The tool end of a robot's wrist is a fork that swings ±130°. You have its driven side; 300 a year. Zero is the wrist's centre, y runs along the swing axis, and the tool lies toward -x.

The other half of the fork offers a flat face at y = -42 mm. It has four M6 threads at x = -78 and -103, z = ±29, and a 6 mm dowel hole at x = -92, z = 17. That half turns on a bearing of its own, on the swing axis at y = 46 to 53.

The reducer's output face is at y = -66, with a 56 mm spigot and eight M5 threads on a 38 mm circle. Its fixed case, 92 mm across, stands between y = -40 and -50, with screw heads to -54 on an 83 mm circle. Inside these a fixed nose, 73 mm across, reaches y = -59.8.

A 20 mm wide gauge bar seats on the outside at y = -62, with M5 screws at x = -111 and -99.

The reducer gives 107 Nm at its peak. Sealant splashes the outside, and the output screws need a cover.

This side of the fork reaches round a fixed reducer case, takes hold of its output and carries the torque forward. I sand-cast it in A356-T6 with one core, and mill it from both sides.

A recess 98 mm across clears the case by 3 mm all round. At its bottom the 56 mm spigot centres the piece on a web 10 mm thick, which the M5 screws clamp. Since the spigot already fixes one point, a single dowel at the front is enough to set the angle.

The arm is 22 mm thick where it meets the other half. Its four M6 screws sit about 90 mm from the axis, so 107 Nm puts 1.2 kN across the joint. At 10 kN each, friction holds 4 × 10 × 0.15 = 6 kN.

The outline is two arcs and their tangents. A 62 mm bore outside the web takes a cover, and a slot 2 mm deep lines up the gauge bar.

The model, in CadQuery:

```python
"""Swing cheek."""

import math
import cadquery as cq

flange_distance = 158
stock = 3  # on cast faces that are machined
fit = 0.04  # the gauge bar's slot is so much wider than the bar
lead_in = 0.6
pitches = {5: 0.8}
clearance = {5: 5.5, 6: 6.6}
counterbore = {6: 11}


def polar(r, angle):
    return r * math.cos(math.radians(angle)), r * math.sin(math.radians(angle))


def facing(y):
    """The workplane at a height y that looks along -Y."""
    return cq.Workplane("XZ", origin=(0, y, 0))


def spin(points, x=0, z=0):
    """Revolves a (radius, y) profile about an axis parallel to Y."""
    return cq.Workplane("XY", origin=(x, 0, z)).polyline(points).close().revolve(360, (0, 0, 0), (0, 1, 0))


gear_flange, gear_back = 92, 26
gear_output, gear_output_circle, gear_screw, gear_count = 56, 38, 5, 8
knuckle_half = 40
cheek_r, cheek_front_r, cheek_inner, cheek_outer = 60, 52, 42, 78
spur_module = 1.25
spur_teeth = 60
cross_x = -spur_module * spur_teeth
cheek_screws, cheek_dowel = [(x, z) for x in (-78, -103) for z in (-29, 29)], (-92, 17)
a5_face = -knuckle_half - gear_back
cheek_arm, cap_d, cap_seat, cap_floor = -64, 62, -83, -76
gauge_holder = (68, 20, 8)
gauge_screws = [(40, 0), (52, 0)]
gauge_x, gauge_y = 7 - flange_distance, cheek_arm + 2


def cheek_edge(plane, inset=0):
    """The outline of the fork's cheeks: two circles and their tangents."""
    r, front = cheek_r - inset, cheek_front_r - inset
    angle = math.degrees(math.acos((front - r) / -cross_x))
    rear_x, rear_z = polar(r, angle)
    front_x, front_z = polar(front, angle)
    return (
        plane.moveTo(rear_x, -rear_z)
        .threePointArc((r, 0), (rear_x, rear_z))
        .lineTo(cross_x + front_x, front_z)
        .threePointArc((cross_x - front, 0), (cross_x + front_x, -front_z))
        .close()
    )


# The casting: a drafted arm and a round housing
arm = (
    cheek_edge(facing(stock - cheek_inner), 1)
    .extrude(stock - cheek_inner - cheek_arm, taper=2)
    .faces("<Y")
    .edges()
    .fillet(3)
)
housing = spin([
    (0, stock - cheek_inner),
    (cheek_r + 1, stock - cheek_inner),
    (cheek_r, -cheek_outer),
    (42, -cheek_outer),
    (39, cap_seat - stock),
    (0, cap_seat - stock),
])
housing = housing.edges(cq.selectors.RadiusNthSelector(2)).fillet(8)
housing = housing.edges(
    cq.selectors.BoxSelector((-43, -cheek_outer - 3, -43), (43, -cheek_outer + 0.1, 43), boundingbox=True)
).edges(">Y").fillet(3)
cheek = arm.union(housing)

# Inner face, and the seat and bore for the gear
cheek = cheek.cut(facing(-cheek_inner).center(cross_x / 2 + 5, 0).rect(200, 130).extrude(-stock))
seat_r, output_r = gear_flange / 2 + 3, gear_output / 2
cheek = cheek.cut(spin([
    (0, a5_face),
    (output_r, a5_face),
    (output_r, a5_face + 2 - lead_in),
    (output_r + lead_in, a5_face + 2),
    (seat_r, a5_face + 2),
    (seat_r, -cheek_inner),
    (0, -cheek_inner),
]))

# Cap seat and bore
cheek = cheek.cut(facing(cap_seat).circle(86 / 2).extrude(stock))
cheek = cheek.cut(spin([
    (0, cap_floor),
    (cap_d / 2, cap_floor),
    (cap_d / 2, cap_seat + lead_in),
    (cap_d / 2 + lead_in, cap_seat),
    (0, cap_seat),
]))

# Screw holes
cheek = (
    cheek.copyWorkplane(facing(cap_floor))
    .polarArray(gear_output_circle / 2, 0, 360, gear_count)
    .hole(clearance[gear_screw])
)
cheek = (
    cheek.copyWorkplane(facing(cheek_arm))
    .pushPoints(cheek_screws)
    .cboreHole(clearance[6], counterbore[6], 6.5)
)

# Dowel hole
cheek = cheek.cut(spin([
    (0, -cheek_inner),
    (3, -cheek_inner),
    (3, -cheek_inner - 9),
    (0, -cheek_inner - 9 - 0.18 * 6),  # 140 degrees
], *cheek_dowel))

# Slot and tapped holes for the gauge bar
slot = (
    facing(gauge_y)
    .center(gauge_x + 41, 0)
    .rect(44, gauge_holder[1] + fit)
    .extrude(3)
    .edges("|Y")
    .fillet(4.5)
)
cheek = cheek.cut(slot)
drill = 5 - pitches[5]
drill_end = gauge_y + 10 + 3 * pitches[5]
for x, z in gauge_screws:
    cheek = cheek.cut(spin([
        (0, gauge_y),
        (5 / 2, gauge_y),
        (5 / 2, gauge_y + 10),
        (drill / 2, gauge_y + 10),
        (drill / 2, drill_end),
        (0, drill_end + 0.18 * drill),  # 140 degrees
    ], gauge_x + x, z))

result = cheek
```
